This part joins a solid tyre to the hub motor inside a powered wheelchair's rear wheel. Axial positions are from the tyre's middle.

- Tyre: bore 202 mm, bead 39.5 mm wide as made. It is too stiff to stretch over a flange. It should sit on 203 mm and be squeezed to 38 mm.
- On the inner side, a separate flange ring (outside 227 mm, bore 172.4 mm) closes the tyre in. Its eight M5 screws lie on a 184 mm circle, and its face is at −19 mm.
- Two motor covers, 172 mm across, bolt on at ±28 mm with eight M4 screws each on a 163 mm circle. Their spigots measure 151.94 mm. A 1.5 mm O-ring seals each one.
- Load: 700 N on the wheel and 28 N m of drive torque, outdoors in rain.
- 80 a year.

The tyre can't pass a flange, so this part has only the outer one, 227 mm across and 4 mm thick. The inner side stays open at 172 mm for the tyre to slide on, and the loose ring then squeezes it.

I turn it from thick 6061 tube, so that the 203 mm seat and the 152 mm bore run true. The drum's wall is 10 mm, enough for M4 threads from both faces. A 2.1 mm chamfer at each end of the bore holds the O-ring.

Between drum and tyre seat the metal does little. A well from the outer face removes it, about 0.57 kg, and leaves a 4 mm band under the tyre and a 10 mm web. The web carries the load across and takes the M5 threads. Drive torque is mild: 28 N m over eight screws at 81.5 mm is 43 N each. Tumbling breaks the edges, and anodising protects it from rain.

The model, in build123d:

```python
"""Rim."""

import math
from build123d import *

SIDES = RIGHT, LEFT = -1, 1
Z = Vector(0, 0, 1)


def sin(a):
    return math.sin(math.radians(a))


def cos(a):
    return math.cos(math.radians(a))


def point(origin, angle, u, v=0):
    """The point that lies u from the origin along the angle, and v to the left of that line."""
    return origin[0] + u * cos(angle) - v * sin(angle), origin[1] + u * sin(angle) + v * cos(angle)


def heading(a, b):
    return math.degrees(math.atan2(b[1] - a[1], b[0] - a[0]))


def ring_of(count, diameter, first=0):
    return [point((0, 0), first + k * 360 / count, diameter / 2) for k in range(count)]


BEAD_D = 203
DRUM_D = 172
DRUM_BORE = 152
DRUM_HALF = 28
COVER_SCREWS_D = 163
COVER_SCREWS = 8
RIM_D, RIM_HALF, RIM_GAP, RIM_WELL_D, RIM_WEB = 227, 23, 19, 195, 10
RIM_SCREWS, RIM_SCREWS_D = 8, 184  # the inner flange is a loose ring, so that the solid tyre slides on and is then squeezed
SEAL_SEAT = 2.1
RIM = [(DRUM_BORE / 2, -DRUM_HALF, SEAL_SEAT), (DRUM_D / 2, -DRUM_HALF), (DRUM_D / 2, -RIM_GAP), (BEAD_D / 2, -RIM_GAP, 1),
       (BEAD_D / 2, RIM_GAP), (RIM_D / 2, RIM_GAP), (RIM_D / 2, RIM_HALF, 1.5), (DRUM_D / 2, RIM_HALF), (DRUM_D / 2, DRUM_HALF), (DRUM_BORE / 2, DRUM_HALF, SEAL_SEAT)]
BOTTOM = (Align.CENTER, Align.CENTER, Align.MIN)


def broken(profile):
    """A turned profile's corners (radius, z), with the chamfers that a third number asks for."""
    out = []
    for k, (r, z, *c) in enumerate(profile):
        for other in (profile[k - 1], profile[(k + 1) % len(profile)]) if c else ():
            out.append(point((r, z), heading((r, z), other), c[0]))
        if not c:
            out.append((r, z))
    return out


def half_section(profile):
    return Face(Wire.make_polygon([(r, 0, z) for r, z in broken(profile)]))


def tap_hole(at, along, d, depth):
    """A blind tapped hole: the thread at its major diameter, and the tap drill three pitches deeper."""
    core, deep = d - PITCH[d], depth + 3 * PITCH[d]
    bit = Solid.revolve(half_section([(0, 0), (d / 2, 0), (d / 2, depth), (core / 2, depth), (core / 2, deep), (0, deep + 0.3 * core)]), 360, Axis.Z)
    return bit.moved(Plane(Vector(at), z_dir=along).location)


PITCH = {3: 0.5, 4: 0.7, 5: 0.8, 6: 1, 8: 1.25, 10: 1.5, 12: 1.75}
COVER_HOLES = ring_of(COVER_SCREWS, COVER_SCREWS_D)
RIM_HOLES = ring_of(RIM_SCREWS, RIM_SCREWS_D, 180 / RIM_SCREWS)

with BuildPart() as rim:
    revolve(half_section(RIM), Axis.Z)
    revolve(half_section([(DRUM_D / 2, RIM_WEB - RIM_GAP), (RIM_WELL_D / 2, RIM_WEB - RIM_GAP), (RIM_WELL_D / 2, DRUM_HALF), (DRUM_D / 2, DRUM_HALF)]), Axis.Z, mode=Mode.SUBTRACT)
    add([tap_hole((*p, s * DRUM_HALF), Z * -s, 4, 9) for p in COVER_HOLES for s in SIDES], mode=Mode.SUBTRACT)
    with Locations(*[(*p, -RIM_GAP) for p in RIM_HOLES]):
        Cylinder(2.5, RIM_WEB, align=BOTTOM, mode=Mode.SUBTRACT)

result = rim.part
```
